- This is the tray of a freezer drawer for four boxes, each 127.76 x 85.48 mm (±0.25), 0.2 kg. They need 1.5 mm of side play or more, and are lifted by their short ends, pinched from 20 mm up.
- Datum: outer face of the drawer's front; the shelf surface it slides on.
- Shelf: side guides 135.6 mm apart inside.
- Front wall: 1 mm thick, bends end at 2 mm; foot on the floor to 15 mm; side tabs 131 mm apart inside, back to 20 mm.
- Rear wall: outer face at 361 mm, bends end at 358 mm; side tabs 131.2 mm apart inside, forward to 347 mm.
- Four cross walls: front faces at 89, 177.5, 266 and 354.5 mm, each with a 16 mm foot ahead.
- Melt water must drain.
- -80 to 121 °C.
- 5,000 a year.

The tray has to guide boxes on smooth inner faces and still leave their ends free for fingers. A channel of 0.5 mm 304 does it: 131 mm wide outside, 130 inside, with sides only 14.5 mm high. The widest box keeps 1.99 mm of play above the floor's bends.

The rims are hemmed for stiffness and for hands. The hems turn outward, so boxes rise along a plain wall. They measure 134 mm across, which leaves 1.6 mm between the shelf's guides. They run from 21 to 346 mm, just clear of the end walls' tabs. Floor and sides run from 2 to 358 mm, between the end walls' bends.

Four openings of 56.5 x 100 mm drain the pockets. They lie between the feet of the cross walls and are shorter than a box, so it stays supported at its front and rear.

The blank is laser cut and brushed, then hemmed and folded on the brake.

The part in OpenSCAD (millimetres):

```openscad
// Drawer. Floor and low sides of a drawer whose front lies on x = 0. A box is pinched by its ends, above the sides.

$fn = 96;
eps = 0.01;

THIN = 0.5;  // sheet of the drawer and its cross walls
END_T = 1;  // the wall at a drawer's front end, which takes the handle's pull
TAIL_T = 1.5;  // the plate at its tail, which strikes the stops
POCKETS = 4;
POCKET_L = 88;
POCKET_W = 130;
POCKET_PITCH = POCKET_L + THIN;
DIVIDER_X = [for (n = [0 : POCKETS - 1]) END_T + POCKET_L + n * POCKET_PITCH];  // one behind each pocket
DRAWER_L = 361;  // a tail behind the last pocket stays in the frame
DRAWER_W = POCKET_W + 2 * THIN;
SIDE_X = [2 * END_T, DRAWER_L - 2 * TAIL_T];  // floor and sides lie between the tabs' bends
LOW_H = 14.5;  // of the sides
HEM = 4 * THIN;  // thickness of an open hem
HEM_LEG = 5.5;
FOOT = 16;
TAB_L = 20;
TAIL_TAB_L = 14;
HEM_X = [TAB_L + 1, DRAWER_L - TAIL_TAB_L - 1];  // the hems run from tab to tab
OPENING_L = POCKET_PITCH - 2 * FOOT;  // in the floor
OPENING_W = 100;
OPENING_R = 5;
OPENING_X = [for (x = DIVIDER_X) x - POCKET_PITCH / 2];

module rounded_rectangle(length, width, r) {
    offset(r = r)
        square([length - 2 * r, width - 2 * r], center = true);
}

// Section of a U that stands on y = 0.
module channel(width, height, t) {
    intersection() {
        translate([0, height])
            difference() {
                rounded_rectangle(width, 2 * height, 2 * t);
                rounded_rectangle(width - 2 * t, 2 * height - 2 * t, t);
            }
        translate([-width / 2, 0])
            square([width, height]);
    }
}

// Section of the fold on a thin wall that is smooth on x = face; it turns toward +x.
module hem(face, top, leg) {
    translate([face + HEM / 2, top - HEM / 2]) {
        intersection() {
            difference() {
                circle(r = HEM / 2);
                circle(r = HEM / 2 - THIN);
            }
            translate([-HEM / 2, 0])
                square([HEM, HEM / 2]);
        }
        // Root, sunk into the wall
        translate([-HEM / 2, -THIN])
            square([THIN, THIN]);
        translate([HEM / 2 - THIN, -leg])
            square([THIN, leg]);
    }
}

// Extrudes a section in y and z along x, from span[0] to span[1].
module along_x(span) {
    translate([span[0], 0, 0])
        rotate([90, 0, 90])
            linear_extrude(height = span[1] - span[0])
                children();
}

difference() {
    union() {
        along_x(SIDE_X)
            channel(DRAWER_W, LOW_H - HEM / 2, THIN);
        // The hems turn outward, so that boxes lift out along smooth walls
        along_x(HEM_X)
            for (side = [0, 1])
                mirror([side, 0])
                    hem(POCKET_W / 2, LOW_H, HEM_LEG);
    }
    // Floor openings, which drain the pockets
    for (x = OPENING_X)
        translate([x, 0, -eps])
            linear_extrude(height = THIN + 2 * eps)
                rounded_rectangle(OPENING_L, OPENING_W, OPENING_R);
}
```
